Black hour hand for a large wall clock with a gear theme; the boss should look like a small gear. Take z = 0 at the shoulder of the hour tube, positive toward the viewer.

The tube is thin acetal, 5.8 mm in diameter up to the shoulder. Above the shoulder its seat is 5.08 mm in diameter and 2 mm long, with no thread and no nut, and the hand must hold on it by itself. It turns once in twelve hours.

Behind the hand, fixed ornament reaches z = -2.0 out to radius 90, and a border reaches z = -1.8 from radius 132. A nut 12.7 mm across its corners ends at z = -1.5, and the 8 mm bush inside it at z = -1.0. In front, the minute hand's lowest edge is at z = 4.5, and its tip is at radius 174; the two hands must be easy to tell apart. The blade needs 2 mm of clearance both ways. Indoors, 20,000 a year.

With no nut, the grip must come from the hand. A plain hole in thin sheet would seat on its thickness alone, so I draw a collar 1.5 mm long from the boss. Its 5.0 mm bore is 0.08 mm tight on the tube over 1.6 mm, and its end stops on the shoulder, which squares the hand.

Drawing needs a soft alloy: aluminium 3003-H14, 0.5 mm thick. The strip is blanked, creased and drawn, then the windows are pierced, so that the draw cannot distort them. A peg keeps the spray out of the bore.

The gear is 52 mm across, with 28 teeth and six 2 mm spokes; the stem fills the place of two more teeth. The blade reaches 113 mm, about two thirds of the minute hand, and ends in a spade.

Beyond the flat boss a crease with 8-degree flanks stiffens it. The spade's edges fall to z = 0.45, still 2.4 mm above the ornament, and the minute hand passes 2.5 mm in front.

CAD program (CadQuery, mm):

```python
"""Hour hand. Here z = 0 is the back of the flat boss, 1.5 mm in front of the hour tube's shoulder."""

import cadquery as cq
from math import cos, radians, sin, tan

HAND_T, HAND_BOSS_R, HAND_CORNER, NECK_W, NEEDLE_W = 0.5, 9, 0.4, 2.4, 1.8
HOUR_POINTER = dict(
    flat_r=27,
    stem=[(20, 7), (73, 3.5)],  # stem: (x, width) pairs
    spade_x=79.5,
    spade_r=7.5,
    spade_arc=119,
    neck_x=101,
    reach=113,
)
COG_ROOT_R, COG_TIP_R, COG_TEETH, COG_TOOTH_W = 22, 26, 30, 2.2
COG_SPOKES = dict(count=6, first=30, inner_r=HAND_BOSS_R, outer_r=20, width=2)
FLANK_SLOPE, FLANK_W = 8, 30  # beyond its flat boss each hand is creased along the middle
COLLAR_BORE, COLLAR_D, COLLAR_L, COLLAR_MOUTH, COLLAR_ROOT = 5, 5.5, 1.5, 0.4, 0.2  # standard 5 mm push fit for the movement's hour seat


def rod(diameter, bottom, top):
    return cq.Workplane(origin=(0, 0, bottom)).circle(diameter / 2).extrude(top - bottom)


def between(count, first, inner_r, outer_r, width):
    """The windows between the spokes of a wheel."""
    return (
        cq.Workplane()
        .circle(outer_r)
        .circle(inner_r)
        .extrude(FLANK_W)
        .polarArray((inner_r + outer_r) / 2, 0, 360, count)
        .rect(outer_r, width)
        .cutBlind(FLANK_W)
        .rotate((0, 0, 0), (0, 0, 1), first)
    )


def spade(pointer):
    """A hand's outline along x: stem, spade and needle."""
    spade_x, spade_r, neck_x = pointer["spade_x"], pointer["spade_r"], pointer["neck_x"]
    side = [(x, width / 2) for x, width in pointer["stem"]]
    stem = (
        cq.Workplane()
        .polyline([*side, (spade_x, 0), *((x, -y) for x, y in reversed(side))])
        .close()
        .extrude(FLANK_W)
    )

    end = radians(180 - pointer["spade_arc"])
    cheek_x, cheek_y = spade_x + spade_r * cos(end), spade_r * sin(end)
    flank = cq.Edge.makeTangentArc(
        cq.Vector(cheek_x, cheek_y, 0),
        cq.Vector(sin(end), -cos(end), 0),
        cq.Vector(neck_x, NECK_W / 2, 0),
    ).positionAt(0.5)
    tip_x = pointer["reach"] - NEEDLE_W / 2
    head = (
        cq.Workplane()
        .moveTo(cheek_x, -cheek_y)
        .threePointArc((spade_x - spade_r, 0), (cheek_x, cheek_y))
        .threePointArc((flank.x, flank.y), (neck_x, NECK_W / 2))
        .lineTo(tip_x, NEEDLE_W / 2)
        .threePointArc((pointer["reach"], 0), (tip_x, -NEEDLE_W / 2))
        .lineTo(neck_x, -NECK_W / 2)
        .threePointArc((flank.x, -flank.y), (cheek_x, -cheek_y))
        .close()
        .extrude(FLANK_W)
    )
    return stem.union(head)


def roof(pointer, z=0):
    """What lies behind a hand's face at z: a ridge along x, and a flat boss that runs out into its flanks."""
    fall = FLANK_W * tan(radians(FLANK_SLOPE))
    length = pointer["reach"] + FLANK_W
    ridge = (
        cq.Workplane("YZ", origin=(-length, 0, 0))
        .polyline([(-FLANK_W, z - fall), (FLANK_W, z - fall), (0, z)])
        .close()
        .extrude(2 * length)
    )
    flat_r = pointer["flat_r"]
    boss = cq.Solid.makeCone(flat_r + FLANK_W, flat_r, fall, pnt=cq.Vector(0, 0, z - fall))
    return ridge.union(cq.Workplane(obj=boss))


def creased(outline, pointer):
    return outline.translate((0, 0, -FLANK_W / 2)).intersect(roof(pointer, HAND_T)).cut(roof(pointer))


def hour_outline():
    pitch = 360 / COG_TEETH
    # The boss is a small spoked gear; the stem takes the place of two teeth
    outline = (
        cq.Workplane()
        .circle(COG_ROOT_R)
        .extrude(FLANK_W)
        .polarArray(COG_ROOT_R, 1.5 * pitch, 360 - 3 * pitch, COG_TEETH - 2)
        .rect(2 * (COG_TIP_R - COG_ROOT_R), COG_TOOTH_W)
        .extrude(FLANK_W)
        .union(spade(HOUR_POINTER))
        .cut(between(**COG_SPOKES))
    )
    # All the sharp corners lie short of the middle of the spade
    return outline.edges("|Z").filter(lambda e: e.Center().x < HOUR_POINTER["spade_x"]).fillet(HAND_CORNER)


hand = creased(hour_outline(), HOUR_POINTER)
# A collar, drawn from the boss and ironed to size, grips the hour tube all round and seats on its shoulder
hand = hand.union(rod(COLLAR_D, -COLLAR_L, 0))
hand = hand.edges(cq.selectors.NearestToPointSelector((0, 0, 0))).fillet(COLLAR_ROOT)
hand = hand.cut(rod(COLLAR_BORE, -COLLAR_L, HAND_T))
hand = hand.edges(cq.selectors.NearestToPointSelector((0, 0, HAND_T))).fillet(COLLAR_MOUTH)

result = hand
```
